This part carries a 1 kW servo motor on its machine. Distances are in mm behind the mounting face; x and y run parallel to the bolt square's sides.
- Machine: 60 mm pilot bore; four M5 bolts on an 82 circle, driven from behind with a straight key. Neighbouring motors stand 85 away.
- Front, all changed from the front: bearing 40 x 12 from 7.5, loaded with 668 N; ahead of it a DIN 472 40 x 1.75 circlip, then a 40 x 5 lip seal.
- Steel stator, 66.09 diameter, 42 long, from 28.5. It must hold 6 N m when 80 K warmer, and shed about 100 W. Its end turns reach 6.1 forward between radii 18 and 29, and 8.6 from there to 31.3.
- Rear shield: 66.96 spigot from 99, ears on the rear face at 106, M3 screws at ±18.8, ±31.6.
- Cover on the same face, M3 screws at ±32.4, ±19.8.
- IP65. 20,000 a year.

Flange, pilot, bearing boss and stator seat have to stay in line and shed heat, so they are one aluminium die casting with its seats turned. The sides have 0.5 degrees of draft.

Four corner channels let the bolts and key pass. Their 4.5 mm inner radius is centred on the bolt and clears an 8.5 mm head by about 0.3 mm. The wall they leave over the stator is at least 2.9 mm. The thinnest wall there is 1.9 mm, beside the cored holes, which reach past the first 7.5 mm of the stator's seat.

The bearing's seat is 39.98 mm, because aluminium grows more than the steel ring. The seal's seat ahead of it is 40.0, so the bearing passes through.

The stator's seat is 66.0 mm, which gives 0.09 mm of shrink. Warming by 80 K takes about 0.05 of that. A band 8.4 mm wide and 66.3 across therefore holds epoxy in the middle of the seat.

Behind it the bore opens to 67 mm for the shield. Eight cored holes, 36 mm deep, take metal out of the thick ribs behind the flange. Eight M3 threads are 10 mm deep.

The part in build123d (millimetres):

```python
"""Housing."""

import math
from build123d import *

FLANGE, FLANGE_T, FLANGE_R = 75, 8, 4
HOUSING_L = 106
DRAFT = 0.5
CORE_DRAFT = 1.5
SHUT_OFF = 3
CHANNEL, CHANNEL_R = 24.5, 4.5  # walls of the corner channels from the middle planes, at the flange's face
LOBE_R, RIDGE_CHAMFER, RIDGE_R = 4, 2.3, 1.5  # edges of the side faces, and of top and bottom
SEAM_CHAMFER = 0.5
PILOT_D, PILOT_H = 60, 2.5  # spigot 60 j6
BOLT_CIRCLE, BOLT_HOLE = 82, 5.5  # for four M5 bolts: the 60 / 82 servo flange, whose bolts lie in the channels
NOTCH_AT, NOTCH_W, NOTCH_DEPTH = 20, 9, 3  # pry notches in the flange's front edge
POCKET_R, POCKET_W, POCKET_ARC, POCKET_FLOOR = 25, 4.5, 55, 1.5  # four cored pockets in the pilot
CORED_D, CORED_DEPTH, CORED_AT = 6.5, 36, [(32.1, 19.2), (19.2, 32.1)]  # take the metal out of the thick ribs behind the flange
SCREW_X, SCREW_Y = 32.4, 19.8  # cover screws
LEAD_IN = 0.5  # chamfer on the pilot; the mouth of the seal's seat is wider by as much in diameter
SEAL_D = 40
FRONT_BEARING = (17, 24.4, 40, 12)  # 6203: bore, inner ring, outside, width
FRONT_BEARING_Z = 7.5
FRONT_BEARING_END = FRONT_BEARING_Z + FRONT_BEARING[3]
FRONT_RELIEF_D = 35
BORE_CLIP = dict(groove=42.5, slot=1.85, t=1.75, lug=5.8, b=3.9, hole=2.5, gap=7)  # DIN 472 40 x 1.75
FRONT_SEAT_D = FRONT_BEARING[2] - 0.02
BOSS_D, BOSS_END, BOSS_CHAMFER, FRONT_WALL, WINDING_ROOM_D = 47, 21, 1.5, 5, 64
STATOR_D = 66
SHEET, SHEETS, STACK_Z = 0.35, 120, 28.5  # the stator's sheets: thickness, number, and where the stack starts
STACK = SHEET * SHEETS
STACK_END = STACK_Z + STACK
GLUE_BAND_D, GLUE_RAMP, GLUED_SHEETS = 66.3, 0.5, (48, 72)  # band in the stator's seat, and the sheets it spans: epoxy there holds the stack when heat eases the fit
SHIELD_D = 67
EAR_X = 18.8
EAR_Y = 31.6
BOTTOM = (Align.CENTER, Align.CENTER, Align.MIN)
TOP = (Align.CENTER, Align.CENTER, Align.MAX)


def slope(length, degrees):
    return length * math.tan(math.radians(degrees))


def polar(radius, degrees):
    return radius * math.cos(math.radians(degrees)), radius * math.sin(math.radians(degrees))


def corners(x, y):
    return [(x, y), (-x, y), (-x, -y), (x, -y)]


def half_section(points, plane=Plane.XZ):
    """The section of a round piece from (diameter, z) points."""
    with BuildSketch(plane) as section:
        with BuildLine():
            Polyline(*[(d / 2, z) for d, z in points], close=True)
        make_face()
    return section.sketch


def sector(inner, outer, middle, arc, z, corner=0.0):
    """Part of a flat ring between two radii, at height z."""
    with BuildSketch(Plane.XY.offset(z)) as part:
        Circle(outer)
        Circle(inner, mode=Mode.SUBTRACT)
        Polygon((0, 0), polar(3 * outer, middle - arc / 2), polar(3 * outer, middle + arc / 2), align=None, mode=Mode.INTERSECT)
        if corner:
            fillet(part.vertices(), corner)
    return part.sketch


SEAM_LESS = slope(HOUSING_L, DRAFT)


def body_section(z, less):
    """The outline that housing and cover share: a square less four corner channels, narrowed all round by the draft."""
    half, wall = FLANGE / 2 - less, CHANNEL - less
    with BuildSketch(Plane.XY.offset(z)) as section:
        Rectangle(2 * half, 2 * wall)
        Rectangle(2 * wall, 2 * half)
        at = lambda x, y: section.vertices().filter_by(lambda v: abs(abs(v.X) - x) + abs(abs(v.Y) - y) < 1e-3)
        fillet(at(wall, wall), CHANNEL_R + less)
        fillet(at(half, wall), LOBE_R + SEAM_LESS - less)
        bevel = RIDGE_CHAMFER + (SEAM_LESS - less) * (2 - math.sqrt(2))
        chamfer(at(wall, half), bevel)
        fillet(at(wall - bevel, half) + at(wall, half - bevel), RIDGE_R + SEAM_LESS - less)
    return section.sketch


def front_seats():
    """Seal seat, circlip groove, bearing seat and shoulder, from the pilot inward. Seal and bearing are changed from the front."""
    groove, start = BORE_CLIP["groove"], FRONT_BEARING_Z - BORE_CLIP["slot"]
    return [(SEAL_D + LEAD_IN, -PILOT_H), (SEAL_D, -PILOT_H + 0.7), (SEAL_D, start), (groove, start), (groove, FRONT_BEARING_Z), (FRONT_SEAT_D, FRONT_BEARING_Z),
            (FRONT_SEAT_D, FRONT_BEARING_END), (FRONT_RELIEF_D, FRONT_BEARING_END), (FRONT_RELIEF_D, BOSS_END)]


def rear_seats():
    """The stator's seat, and the wider bore behind it, which takes the shield at its end."""
    return [(STATOR_D, STACK_Z), (STATOR_D, STACK_END + 1), (SHIELD_D, STACK_END + 3), (SHIELD_D, HOUSING_L - 1), (SHIELD_D + 0.7, HOUSING_L)]


def glue_band():
    """The band for epoxy in the stator's seat, ramped at both ends so that the stack slides past."""
    start, end = (STACK_Z + k * SHEET for k in GLUED_SHEETS)
    return [(STATOR_D, start), (GLUE_BAND_D, start + GLUE_RAMP), (GLUE_BAND_D, end - GLUE_RAMP), (STATOR_D, end)]


def winding_room():
    """The cored trough round the bearing boss, for the front end turns."""
    with BuildSketch(Plane.XZ) as room:
        with BuildLine():
            Polyline((0, BOSS_END), (BOSS_D / 2 - BOSS_CHAMFER, BOSS_END), (BOSS_D / 2, BOSS_END - BOSS_CHAMFER), (BOSS_D / 2 + slope(BOSS_END - FRONT_WALL, CORE_DRAFT), FRONT_WALL),
                     (WINDING_ROOM_D / 2 - slope(STACK_Z - FRONT_WALL, 1), FRONT_WALL), (WINDING_ROOM_D / 2, STACK_Z), (0, STACK_Z), close=True)
        make_face()
        fillet(room.vertices().group_by(Axis.Y)[0], 1.5)
    return room.sketch


BOLTS = [polar(BOLT_CIRCLE / 2, a) for a in (45, 135, 225, 315)]
HOUSING_THREADS = corners(SCREW_X, SCREW_Y) + corners(EAR_X, EAR_Y)
HOUSING_TAP_DEPTH = 10


def flange_notches():
    with BuildPart() as notches:
        with BuildSketch():
            with PolarLocations(0, 4):
                with Locations((-FLANGE / 2, NOTCH_AT)):
                    SlotOverall(2 * NOTCH_W - 1, NOTCH_W)
        extrude(amount=NOTCH_DEPTH, taper=SHUT_OFF)
    return notches.part


def housing_body():
    """The housing before its seats are bored and its holes drilled."""
    with BuildPart() as housing:
        loft([body_section(0, 0), body_section(HOUSING_L, SEAM_LESS)], ruled=True)
        chamfer(housing.faces().sort_by(Axis.Z)[-1].edges(), SEAM_CHAMFER)
        with BuildSketch():
            RectangleRounded(FLANGE, FLANGE, FLANGE_R)
        extrude(amount=FLANGE_T, taper=DRAFT)
        revolve(half_section([(0, 0), (PILOT_D, 0), (PILOT_D, LEAD_IN - PILOT_H), (PILOT_D - 2 * LEAD_IN, -PILOT_H), (0, -PILOT_H)]), Axis.Z)
        add(flange_notches(), mode=Mode.SUBTRACT)
        for angle in (0, 90, 180, 270):
            pocket = sector(POCKET_R - POCKET_W / 2, POCKET_R + POCKET_W / 2, angle, POCKET_ARC, -PILOT_H, corner=2)
            extrude(pocket, PILOT_H + POCKET_FLOOR, taper=5, mode=Mode.SUBTRACT)
        fillet(housing.edges().filter_by_position(Axis.Z, POCKET_FLOOR - 0.01, POCKET_FLOOR + 0.01), 1)
        with Locations(*corners(*CORED_AT[0]), *corners(*CORED_AT[1])):
            Cone(CORED_D / 2, CORED_D / 2 - slope(CORED_DEPTH, 1.5), CORED_DEPTH, align=BOTTOM, mode=Mode.SUBTRACT)
        revolve(winding_room(), Axis.Z, mode=Mode.SUBTRACT)
    return housing.part


with BuildPart() as housing:
    add(housing_body())
    revolve(half_section([(0, -PILOT_H), *front_seats(), (0, BOSS_END)]), Axis.Z, mode=Mode.SUBTRACT)
    revolve(half_section([(0, STACK_Z), *rear_seats(), (0, HOUSING_L)]), Axis.Z, mode=Mode.SUBTRACT)
    revolve(half_section([(0, STACK_Z), *glue_band(), (0, STACK_END)]), Axis.Z, mode=Mode.SUBTRACT)
    with Locations(*BOLTS):
        Cylinder(BOLT_HOLE / 2, FLANGE_T, align=BOTTOM, mode=Mode.SUBTRACT)
    with Locations(*[(x, y, HOUSING_L) for x, y in HOUSING_THREADS]):
        Cylinder(1.5, HOUSING_TAP_DEPTH, align=TOP, mode=Mode.SUBTRACT)  # M3

result = housing.part
```
